Inside a small steering servo, one double gear takes the motor's speed down and passes it on. Heights are from the servo's underside.
- It turns freely on a fixed 1 mm steel pin.
- Driven by a 9-tooth pinion, module 0.25, shifted +0.4, 7.25 mm away, at heights from 11.6 to 14.9 mm.
- Drives a 41-tooth wheel, module 0.3, shifted -0.35, 7.5 mm away on the other side, from 11.4 to 12.8 mm. That wheel turns on a 2 mm spindle which continues upward. Reduction here: 41 to 9.
- Free height on the pin: 11.2 to 14.3 mm. The ceiling above may be grooved.
- The motor stalls at 1.3 mN m and runs at 20,000 rpm. Greased, indoors.
- 20,000 a year.

The centre distances fix the teeth. At module 0.25, 7.25 mm needs 58 teeth in all, so the wheel has 49; at module 0.3, 7.5 mm needs 50, so the pinion has 9. Their shifts mirror those of their partners.

At stall the gear carries 1.3 x 49 / 9 = 7.1 mN m. On the pinion's 1.35 mm pitch radius that is 5.2 N over 1.4 mm of face, or 12 MPa on module times face. Even three times that at the root is well within acetal's strength, so no glass is needed, and plain acetal runs well on a steel pin at 3,700 rpm.

The wheel is 1.1 mm thick and passes 0.2 mm above the 41-tooth wheel. Its tip radius of 6.3 mm clears the spindle by 0.2 mm. With 2.8 mm of total length, 0.3 mm of end play remains.

It is moulded in one piece. The pin gate sits in a dimple only 0.3 mm deep, because the wheel is thin; its mark may stand proud and run in the ceiling's groove.

CAD program (CadQuery, mm):

```python
"""First gear."""

import math
import cadquery as cq

SMALL_LEAD_IN = 0.15  # at the mouths of seats, in the thin hubs of pinions
PINION_ADDENDUM, WHEEL_ADDENDUM, DEDENDUM, ROOT_ROUND, BACKLASH = 0.95, 1, 1.2, 0.4, 0.15  # the wheels are thinned for backlash
GEAR_PLAY = 0.06
GATE_DIMPLE = 2
FIRST_GATE_R = 2.2
FIRST_GATE_SINK = 0.3
# module, pinion, wheel, pinion_shift, wheel_shift
SERVO_STAGES = ((0.25, 9, 49, 0.4, -0.4), (0.3, 9, 41, 0.35, -0.35), (0.3, 13, 37, 0.35, -0.35), (0.4, 9, 28, 0.4, -0.14))
FIRST_GEAR = (11.3, 13, 14.1)
SERVO_PIN = 1


def tooth_half_angle(module, teeth, shift, r, thinned=0):
    """Half the angle of a 20 degree involute tooth at radius r."""
    pressure, pitch_r = math.radians(20), module * teeth / 2
    thick = module * (math.pi / 2 + 2 * shift * math.tan(pressure) - thinned)
    there = math.acos(min(1, pitch_r * math.cos(pressure) / r))
    return thick / (2 * pitch_r) + math.tan(pressure) - pressure - math.tan(there) + there


def spot(r, angle):
    return r * math.cos(angle), r * math.sin(angle)


def toothed(module, teeth, shift, addendum, thinned, z):
    """A spur gear's outline at height z, with a tooth on the x axis."""
    pitch_r, step = module * teeth / 2, 2 * math.pi / teeth
    root, tip = pitch_r + module * (shift - DEDENDUM), pitch_r + module * (shift + addendum)
    foot = root + module * ROOT_ROUND
    start = max(foot, pitch_r * math.cos(math.radians(20)))
    middle = start + 0.4 * (tip - start)
    at_start, at_middle, at_tip = (tooth_half_angle(module, teeth, shift, r, thinned) for r in (start, middle, tip))
    outline = cq.Workplane("XY", origin=(0, 0, z)).moveTo(*spot(foot, -at_start))
    for k in range(teeth):
        a = k * step
        if start > foot:
            outline = outline.lineTo(*spot(start, a - at_start))
        outline = (
            outline.threePointArc(spot(middle, a - at_middle), spot(tip, a - at_tip))
            .lineTo(*spot(tip, a + at_tip))
            .threePointArc(spot(middle, a + at_middle), spot(start, a + at_start))
        )
        if start > foot:
            outline = outline.lineTo(*spot(foot, a + at_start))
        outline = outline.threePointArc(spot(root, a + step / 2), spot(foot, a + step - at_start))
    return outline.close()


def pinion_of(stage, z):
    module, pinion, _, pinion_shift, _ = stage
    return toothed(module, pinion, pinion_shift, PINION_ADDENDUM, 0, z)


def wheel_of(stage, z):
    module, _, wheel, _, wheel_shift = stage
    return toothed(module, wheel, wheel_shift, WHEEL_ADDENDUM, BACKLASH, z)


number = 0
shaft = SERVO_PIN
gate_r = FIRST_GATE_R
gate_sink = FIRST_GATE_SINK

end, shoulder, back = FIRST_GEAR
bore = shaft + GEAR_PLAY

wheel = wheel_of(SERVO_STAGES[number], shoulder).extrude(back - shoulder)
pinion = pinion_of(SERVO_STAGES[number + 1], end).extrude(shoulder - end)
shaft_hole = cq.Workplane("XY", origin=(0, 0, end)).circle(bore / 2).extrude(back - end)
lead_in = (
    cq.Workplane("XY", origin=(0, 0, end))
    .circle(bore / 2 + SMALL_LEAD_IN)
    .extrude(SMALL_LEAD_IN, taper=45)
)
gate_dimple = (
    cq.Workplane("XY", origin=(gate_r, 0, back))
    .circle(GATE_DIMPLE / 2)
    .extrude(-gate_sink, taper=20)
)

result = wheel.union(pinion).cut(shaft_hole).cut(lead_in).cut(gate_dimple)
```
